- Hinge pin for the joints of a linkage in ultra-high vacuum.
- Datum: the middle of the joint, on the pin's axis.
- The joint: a tongue 4.8 mm thick between two cheeks, each 2.5 mm thick and 5 mm apart, so 10 mm over all. All holes are 6 mm. The parts are of 304 and 17-4PH.
- One joint slides into a 20 mm bore whose axis crosses the pin's at the datum, square to it. Everything on the pin must stay inside.
- At another joint a flat plate lies square to the pin's axis, 6.5 mm from the datum, on the side from which the pin goes in. The pin must stay under it. The plate is fitted after the pin and comes off before it.
- Worst load: 1,900 N across the tongue.
- The pin turns in its holes for 100,000 cycles with only a film of vacuum grease, and is baked at 150 °C.
- It must go in from one side and come out again for service.
- Needed: 1,600 a year.

I turn the pin from 17-4PH bar, which can be hardened. Some of the holes round it are of 17-4PH too, so hardness alone doesn't make it wear less than they do. At 5.96 mm it slips in with 0.04 mm of play.

Bending is the highest stress. Half the load acts 2.55 mm from the middle of the tongue's half: 950 × 2.55 / (π × 5.96³ / 32) = 117 MPa. The pressure on the tongue is 1,900 / (4.8 × 5.96) = 66 MPa. Dry, 17-4PH galls on 304 and on itself at about 14 MPa, and a film of grease is no sure guard for 100,000 cycles. A bare pin couldn't be relied on for its life, so I have the turned pin aged to H900, as a hard bed, and then coated with 2 µm of DLC, which keeps steel off steel where the grease fails. It is laid on at under 200 °C, so the steel stays hard. The coating takes 0.004 mm of the play and leaves 0.036 mm.

A head on one side and a retaining clip on the other let the pin go in and out from one side. Both must be flat to clear the 20 mm bore. The head is 9 mm across and 1.2 mm thick, so its corner lies 7.7 mm from the bore's axis, inside the 10 mm radius. Its top lies 6.2 mm from the datum, 0.3 mm under the plate. The play of pin, clip and cheeks can add up to that 0.3 mm, so the head may just touch the plate, which then pushes the loose pin back. The clip's end reaches 7.15 mm, so it must never face the plate.

The grip is 10.15 mm, which leaves the joint 0.15 mm of end play. The groove beyond it, 4 mm in diameter and 0.75 mm wide, takes a stock clip 0.7 mm thick.

The model, in build123d:

```python
"""Link pin. z = 0 is the underside of its head, 5 mm from the middle of the joint; the shank points to -z."""

from build123d import *

PLAY = 0.04  # as turned; the pin is then aged to H900 and coated with 0.002 of DLC
LEAD_IN = 0.3
FORK_T = 10
PIN_D, PIN_HEAD_D, PIN_HEAD_T, PIN_END_PLAY, PIN_TIP = 6, 9, 1.2, 0.15, 2
CLIP_D = 4
CLIP_GROOVE_W = 0.75
UP = (Align.CENTER, Align.CENTER, Align.MIN)


def barrel(d, z0, z1, mode=Mode.ADD):
    """A cylinder along z at each current location."""
    with Locations((0, 0, min(z0, z1))):
        Cylinder(d / 2, abs(z1 - z0), align=UP, mode=mode)


def rim(builder, d, *heights):
    """The round edges of one diameter at the given heights."""
    circles = builder.edges().filter_by(GeomType.CIRCLE)
    return [e for e in circles if abs(2 * e.radius - d) < 0.001 and any(abs(e.arc_center.Z - z) < 0.001 for z in heights)]


fork = FORK_T

grip = fork + PIN_END_PLAY
with BuildPart() as pin:
    barrel(PIN_HEAD_D, 0, PIN_HEAD_T)
    barrel(PIN_D - PLAY, -grip, 0)
    barrel(CLIP_D, -grip - PIN_TIP, 0)
    barrel(PIN_D - PLAY, -grip - PIN_TIP, -grip - CLIP_GROOVE_W)
    chamfer(rim(pin, PIN_D - PLAY, -grip - PIN_TIP), LEAD_IN)

result = pin.part
```
